When a medium-voltage breaker opens, an oil dashpot stops its main shaft. This part carries the roller that strikes the dashpot, and also keeps the shaft from sliding endways.

Datum: the shaft's axis, seen from the front with the breaker open.
- Shaft: 25 mm, cross-drilled 8 mm for a pin. The hole rises to the right at 50.3° from horizontal.
- Roller stud: 12 mm press seat, 44 mm to the left and 3.5 mm down.
- Behind the part lies a shim ring, 35 mm outside, against the shaft's rear bearing. The roller's middle is 6.2 mm behind the part's rear face.
- The dashpot's cap, 32 mm across flats, lies under the roller. Its top is 21 mm below the datum.
- Room along the shaft: 35 mm.
- Load: an estimated 2.6 kN upward on the roller at -25 °C, at each of 10,000 openings.

One per breaker, 2,000 a year.

Arm and shaft collar are combined, since both must be pinned to the shaft at the same place. The part is cut from 16 mm S355 plate. Both bores are made in one set-up, which keeps the roller parallel to the shaft, and the pin's hole is drilled in a jig at the shaft's angle. It is zinc-plated.

The blow turns the hub with 2.6 kN x 44 mm = 114 N m. The hub is 44 mm across. Beside the shaft the pin's hole takes half the width, leaving 8 x (44³ - 25³) / (6 x 44) = 2,100 mm³, so the stress is about 54 N/mm². The hub's flat face also covers the whole 35 mm shim.

From the hub the arm tapers to an eye 24 mm across, so that its lower edge stays clear of the dashpot's cap. The full 16 mm thickness seats the stud, which has to resist the roller's overhang.

CAD program (CadQuery, mm):

```python
"""Dashpot lever. It is also the main shaft's rear collar."""

from math import acos, atan2, cos, degrees, dist, radians, sin
import cadquery as cq

ORIGIN = (0, 0)


def polar(centre, radius, angle):
    return centre[0] + radius * cos(radians(angle)), centre[1] + radius * sin(radians(angle))


def heading(a, b):
    return degrees(atan2(b[1] - a[1], b[0] - a[0]))


def seen_from(origin, point):
    return point[0] - origin[0], point[1] - origin[1]


def corner_angle(a, b, opposite):
    return degrees(acos((a * a + b * b - opposite * opposite) / (2 * a * b)))


MAIN = (0, 650)
SHAFT_D = 25
SHAFT_PIN_D = 8
CRANK_R = 28
POLE_LINK = 50
CRANK_HUB = 40
PIN_DROP = 63
CRANK_OPEN = corner_angle(CRANK_R, PIN_DROP, POLE_LINK)
DASHPOT_ARM = 44
DASHPOT_DIP = 3.5
DASHPOT_STUD_SEAT = 12


def tangent_angle(a, b, radius_a, radius_b):
    return degrees(acos((radius_a - radius_b) / dist(a, b)))


def arm(a, radius_a, b, radius_b):
    """Two eyes and the tangents between them."""
    along, spread = heading(a, b), tangent_angle(a, b, radius_a, radius_b)
    heel = [polar(a, radius_a, along + turn) for turn in (spread, 180, -spread)]
    toe = [polar(b, radius_b, along + turn) for turn in (-spread, 0, spread)]
    return (
        cq.Workplane("XY")
        .moveTo(*heel[0])
        .threePointArc(heel[1], heel[2])
        .lineTo(*toe[0])
        .threePointArc(toe[1], toe[2])
        .close()
    )


SHAFT_COLLAR_W = 16
SHAFT_ANGLE = CRANK_OPEN - 90
DASHPOT_ROLLER = -DASHPOT_ARM, MAIN[1] - DASHPOT_DIP


def dashpot_lever_blank():
    eye = seen_from(MAIN, DASHPOT_ROLLER)
    return (
        arm(ORIGIN, CRANK_HUB / 2 + 2, eye, DASHPOT_STUD_SEAT)
        .moveTo(*ORIGIN).circle(SHAFT_D / 2)
        .moveTo(*eye).circle(DASHPOT_STUD_SEAT / 2)
        .extrude(SHAFT_COLLAR_W / 2, both=True)
    )


shaft_pin = (
    cq.Workplane("XZ")
    .circle(SHAFT_PIN_D / 2)
    .extrude(CRANK_HUB, both=True)
    .rotate((0, 0, 0), (0, 0, 1), SHAFT_ANGLE)
)

result = dashpot_lever_blank().cut(shaft_pin)
```
